- Job: one half of a split clamp that holds a drone's arm tube between two hub plates.
- Datum: the plate's face, at the middle of the clamp. x runs along the tube, y across it.
- Tube: carbon, 35 mm outside. Its axis is 22.0 mm from the plate at x = 0 and moves away from it by 2 degrees toward +x.
- Two M4 bolts at y = ±23 pass through both plates and draw the halves together. The facing half must not touch this one before the tube is gripped.
- A similar half, for a tube axis 24.0 mm from the plate, is screwed down at x = -2, y = ±11.5. Neither may fit the other's seat, or its own seat turned round.
- Load: up to 5 kN from the tube toward the plate in a hard landing.
- Room along the tube: 20 mm.
- 1,200 a year.

The tube pushes this half against its plate, so the part works in compression. At 12 mm long, the bore sees 5,000 N / (35 × 12) = 12 MPa, which 6061 carries easily. It is milled from aluminium, because the bore has to be tilted by 2 degrees to the flat back.

The block is 54 mm wide. Its top stops 0.5 mm short of the tube's axis, so that the bolts squeeze the tube and not the two halves. The bolt holes are 4.5 mm, which leaves 3.2 mm of metal beside the bore.

Two M3 holes in the back, 6 mm deep, hold the half to its plate, so it stays put while the tube slides in. They sit at x = 2, y = ±14. That pattern misses the other half's holes, and being off the middle it fits only one way round. The four outer edges along the tube are rounded by 0.8 mm.

The part in CadQuery (millimetres):

```python
"""Root clamp low."""

import math
import cadquery as cq

CLEAR = {3: 3.4, 4: 4.5, 5: 5.5}  # clearance holes, by screw size
DIHEDRAL = 2
ROOT_R = 94
TUBE_D = 35
CLAMP_W, CLAMP_BOLT_Y, CLAMP_SPLIT, CLAMP_EDGE = 54, 23, 0.5, 0.8  # each half stands back by the split, so that it squeezes
ROOT_CLAMP_R, ROOT_CLAMP_T = (66, 122), 12
ROOT_CLAMP_STEP = (ROOT_CLAMP_R[1] - ROOT_R) * math.tan(math.radians(DIHEDRAL))
ROOT_FIX_LOW = (2, 14)
ROOT_FIX_TAP = 6
PLATE_GAP = 46
SIDES = (-CLAMP_BOLT_Y, CLAMP_BOLT_Y)
centre = PLATE_GAP / 2 - ROOT_CLAMP_STEP
fix = ROOT_FIX_LOW

tilt = math.radians(DIHEDRAL)
tube_plane = cq.Plane(
    origin=(0, 0, centre),
    xDir=(0, 1, 0),
    normal=(math.cos(tilt), 0, math.sin(tilt)),
)
tube = cq.Workplane(tube_plane).circle(TUBE_D / 2).extrude(ROOT_CLAMP_T, both=True)
bolts = (
    cq.Workplane("XY")
    .pushPoints([(0, y) for y in SIDES])
    .circle(CLEAR[4] / 2)
    .extrude(centre)
)
taps = (
    cq.Workplane("XY")
    .pushPoints([(fix[0], side * fix[1]) for side in (-1, 1)])
    .circle(3 / 2)
    .extrude(ROOT_FIX_TAP)
)

clamp = (
    cq.Workplane("XY")
    .box(ROOT_CLAMP_T, CLAMP_W, centre - CLAMP_SPLIT, centered=(True, True, False))
    .edges("|X")
    .fillet(CLAMP_EDGE)
    .cut(tube)
    .cut(bolts)
    .cut(taps)
)

result = clamp
```
